- Closes the rear bearing's seat in a servo motor and backs the wave washer that preloads the bearings.
- Needed: 20,000 a year.
- Datum: the hub's rear face, on the motor axis.
- Wave washer: 46.6 mm outside, 39.2 mm inside, pushing rearward with 140 N. Its rear side must lie level with the datum.
- Hub: four M3 threads on a 55 mm circle, at 0°, 90°, 180° and 270°.
- An encoder's leaf bracket stands on the cap's rear side, under the screws at 0° and 180°. It must come off without freeing the washer.
- The shaft passes through, 14 mm in diameter.
- Room: a cover 66 mm inside; the encoder's body, 44 mm across, begins 4.3 mm behind the datum.
- Clean, dry air at about 100 °C.

With both the washer's seat and the bracket's feet needing a flat face, I make the cap a flat ring stamped from 2 mm DC01. It leaves 2.3 mm to the encoder.

The 38 mm bore is smaller than the washer's 39.2 mm, so the washer's whole width is supported and can't slip through. The shaft has plenty of room.

All four screws go through 3.4 mm holes. The two at 90° and 270° go in first and hold the cap alone against the 140 N, 70 N each. The other two clamp the bracket as well, so the encoder can be changed with the preload left in place.

The outside is 64 mm. That leaves 2.8 mm of steel beyond each hole and 1 mm to the cover. Tumbling removes burrs that might drop into the encoder, and zinc plating protects the steel.

CAD program (CadQuery, mm):

```python
"""Bearing cap."""

import cadquery as cq

BEARING_CAP_D = 64
BEARING_CAP_BORE = 38
BEARING_CAP_T = 2
BEARING_CAP_PCD = 55
CLEAR = {3: 3.4, 4: 4.5, 5: 5.5}  # clearance holes

outside = BEARING_CAP_D
bore = BEARING_CAP_BORE
thickness = BEARING_CAP_T
hole = CLEAR[3]

result = (
    cq.Workplane("XY")
    .circle(outside / 2)
    .circle(bore / 2)
    .polarArray(BEARING_CAP_PCD / 2, 0, 360, 4)  # the two at the sides also hold the encoder's bracket
    .circle(hole / 2)
    .extrude(thickness)
)
```
